- Bottom of a vented blending reservoir that stands on a scale and must drain almost completely.
- Datum: the reservoir's axis, at the underside of this part; heights in mm.
- Above: a PFA tube, 210 outside and 202 inside, joined leak-tight at height 36.
- Below: the scale's round platform, 150 across, whose top is at height 4. The reservoir is simply set on it and must not slide.
- Outlet: a G3/8 fitting that seals with an O-ring on the port's face, about 24 across. It points left at height 17, and its tube begins 117 from the axis.
- The console's back wall is 109 behind the axis.
- Contents: 7.3 L, up to 13.4 kg of sulphuric acid; also hydrofluoric and hydrochloric acid, peroxide and ammonia, to 60 °C. No metal in the liquid.
- 20 a year.

The scale fills the space underneath, so the reservoir has to drain from its lowest point out through the side. The floor falls 8 mm from rim to centre, into a well 14 across. A 10 mm drilling leads from the well to the left. It runs at height 17, with 8 of material between it and the platform's recess and 6 up to the floor.

PFA stands all the liquids and, unlike PTFE, can be melted and welded to the tube above. The part is turned from a disc; then the outlet's flat and port are milled.

The flat lies 101 from the axis and is 57 wide, because the fitting's O-ring can't seal on a round side. It stops at height 32, which leaves the top 4 fully round for the weld.

A recess 150.4 across and 4 deep drops over the platform. It keeps the reservoir from sliding without any screw.

The part in OpenSCAD (millimetres):

```openscad
// Reservoir base.

$fn = 240;

G38 = [16.66, 1.337];  // thread diameter, pitch
GALLERY_D = 10;
PORT_THREAD = 12;
TANK_D = 210;
TANK_WALL = 4;
TANK_BASE = 36;
TANK_FLAT = 101;
TANK_FLAT_H = 32;
TANK_PORT = 17;
TANK_RECESS = 4;
TANK_WELL = 14;
TANK_WELL_Z = 11;
PLATFORM_D = 150;
eps = 0.01;

// The stock drill for a thread's core hole.
function core(thread) =
    let (d = thread[0] - thread[1])
    d < 13 ? round(10 * d) / 10 : round(2 * d) / 2;

// A hole along z, from the face at z = 0 up into the material.
module drill(d, depth) {
    translate([0, 0, -eps])
        cylinder(d = d, h = depth + eps);
}

// Blind threads, with the core hole two pitches deeper or a little more.
module tap(thread, depth) {
    drill(thread[0], depth);
    drill(core(thread), depth + ceil(2 * thread[1]));
}

difference() {
    // the floor falls to the middle
    rotate_extrude()
        polygon([
            [0, 0],
            [TANK_D / 2, 0],
            [TANK_D / 2, TANK_BASE],
            [TANK_D / 2 - TANK_WALL, TANK_BASE],
            [0, TANK_BASE - 8]
        ]);

    // recess for the platform
    drill(PLATFORM_D + 0.4, TANK_RECESS);

    // flat for the port, below the rim
    translate([-TANK_FLAT - 20, -TANK_D / 2, -eps])
        cube([20, TANK_D, TANK_FLAT_H + eps]);

    // well
    translate([0, 0, TANK_WELL_Z])
        cylinder(d = TANK_WELL, h = TANK_BASE - TANK_WELL_Z);

    // gallery from the port to the well
    translate([-TANK_FLAT, 0, TANK_PORT])
        rotate([0, 90, 0]) {
            drill(GALLERY_D, TANK_FLAT - 2);
            tap(G38, PORT_THREAD);
        }
}
```
